The frame carries every moving piece of a spring-driven tunnel trap and forms its fixed left jaw. Datum: the shaft's axis at the moving jaw; x right seen from the front, y rearward, z up (mm).

1. Carry a 3.2 mm shaft along y, near y = 4 and y = 74, loose enough for grit.
2. A trip rod's eye, 3.6 bore, turns about an x axis at y = -8, z = -2, between x = 16 and 23.
3. Two trigger eyes, 3.6 bore, turn about an x axis at y = 65.5, z = -3.5, centred at x = -8 and 20. They must not wander.
4. Hold a spring's hook at x = -16, y = 74, z = 33. It pushes right, 25 degrees above level, with 29 N.
5. The moving tine's inner face is at x = 25, z = 18. A 45 mm body must pass. The tine slides 1 mm either side of y = -0.5.
6. Stay within x = ±35, z = -7 to 55.
7. Wet soil, uncoated; 60,000 a year.

One length of 3.2 mm 301 stainless spring wire does all of this, bent on a CNC former. It runs in the 3.6 mm eyes with 0.4 mm of play.

The front bearing is a full turn with a 3.8 mm bore. Its 3.5 mm pitch lets the wire clear itself. The rear bearing wraps 203 degrees, and the foot of the post closes its open side to a 1.3 mm gap, so the shaft can't escape. The bends at the crossbar's ends locate the trigger.

The post's top is bent over to the left, so the hook's push drives it into the corner. That push, 28.6 N at 36.7 mm, is 1.05 N m, or 326 MPa nominal. Tight bends raise it, and their 1.7 mm inside radius needs bend trials.

The fixed jaw has a 21 mm arm and a 23 mm tine leaning out 22 degrees, which leaves 53 mm for the body. Its tip is at y = -0.5, the middle of the moving tine's play.

The part in CadQuery (millimetres):

```python
"""Frame."""

from math import cos, radians, sin, tan
import cadquery as cq

wire = 3.2
bend_r = 3.3  # about the wrap on its own diameter that this wire is sold to bear
bearing_play = 0.6  # bearings come off the former
bearing_r = wire + bearing_play / 2
fixed_arm, fixed_y, fixed_tine, fixed_splay = 21, 1, 23, 22
fixed_lean = 1.5  # its tip stands in the middle of the shaft's end play and stops the moving tine 5 mm from its end
front_eye_y, front_eye_pitch = 2.5, 3.5
neck_x, neck_y = 12, 8
pin_left, pin_right, pin_y, pin_z, nose_r = 14, 25, -8, -2, 4.5
crossbar_left, crossbar_right, crossbar_y = -12.5, 23.5, 65.5  # its end bends locate the trigger's feet
rear_eye_y, rear_eye_wrap = 74, 203
post_x, post_z, post_tip, post_lean = -10.5, 32, 10.5, 51


def polar(radius, angle, y=0):
    """Point about the y axis; angles run from +x up to +z."""
    return cq.Vector(radius * cos(radians(angle)), y, radius * sin(radians(angle)))


def eye(y, start, end, radius, pitch=0):
    """Corners of a wire wrapped round the y axis from one angle to another, in about quarter turns."""
    count = round(abs(end - start) / 90)
    step = (end - start) / count
    turned = [step * (i + 0.5) for i in range(count)]
    return [polar(radius / cos(radians(step / 2)), start + a, y + pitch * abs(a) / 360) for a in turned]


def fillet_polyline(corners, radii):
    """Wire through the corners, each inner one rounded to its own radius."""
    edges = []
    last = corners[0]
    for before, corner, after, r in zip(corners, corners[1:], corners[2:], radii):
        back, ahead = (before - corner).normalized(), (after - corner).normalized()
        half = back.getAngle(ahead) / 2
        start, end = corner + back * (r / tan(half)), corner + ahead * (r / tan(half))
        middle = corner + (back + ahead).normalized() * (r / sin(half) - r)
        edges += [cq.Edge.makeLine(last, start), cq.Edge.makeThreePointArc(start, middle, end)]
        last = end
    edges.append(cq.Edge.makeLine(last, corners[-1]))
    return cq.Wire.assembleEdges(edges)


def frame_path():
    elbow = cq.Vector(-fixed_arm, fixed_y, -bearing_r)
    rear_eye = eye(rear_eye_y, -90, rear_eye_wrap - 90, bearing_r)
    fall = (rear_eye[-1].x - post_x) * tan(radians(rear_eye_wrap - 180))
    crook = cq.Vector(post_x, rear_eye_y, post_z)
    corners = [
        elbow + polar(fixed_tine, 90 + fixed_splay, -fixed_lean), elbow,  # fixed jaw
        *eye(front_eye_y, -90, 270, bearing_r, front_eye_pitch),  # front bearing
        cq.Vector(neck_x, neck_y, -bearing_r),
        cq.Vector(pin_left, pin_y, pin_z), cq.Vector(pin_right, pin_y, pin_z),  # nose, the trip rod's pin
        cq.Vector(crossbar_right, crossbar_y, -bearing_r),  # side rail
        cq.Vector(crossbar_left, crossbar_y, -bearing_r), cq.Vector(crossbar_left, rear_eye_y, -bearing_r),  # crossbar
        *rear_eye,  # rear bearing
        cq.Vector(post_x, rear_eye_y, rear_eye[-1].z - fall), crook,  # post
        crook + polar(post_tip, 90 + post_lean),
    ]
    return fillet_polyline(corners, [nose_r if p.x == pin_left else bend_r for p in corners[1:-1]])


path = frame_path()
diameter = wire

result = (
    cq.Workplane(cq.Plane(origin=path.startPoint(), normal=path.tangentAt(0)))
    .circle(diameter / 2)
    .sweep(path, isFrenet=True, transition="transformed")
)
```
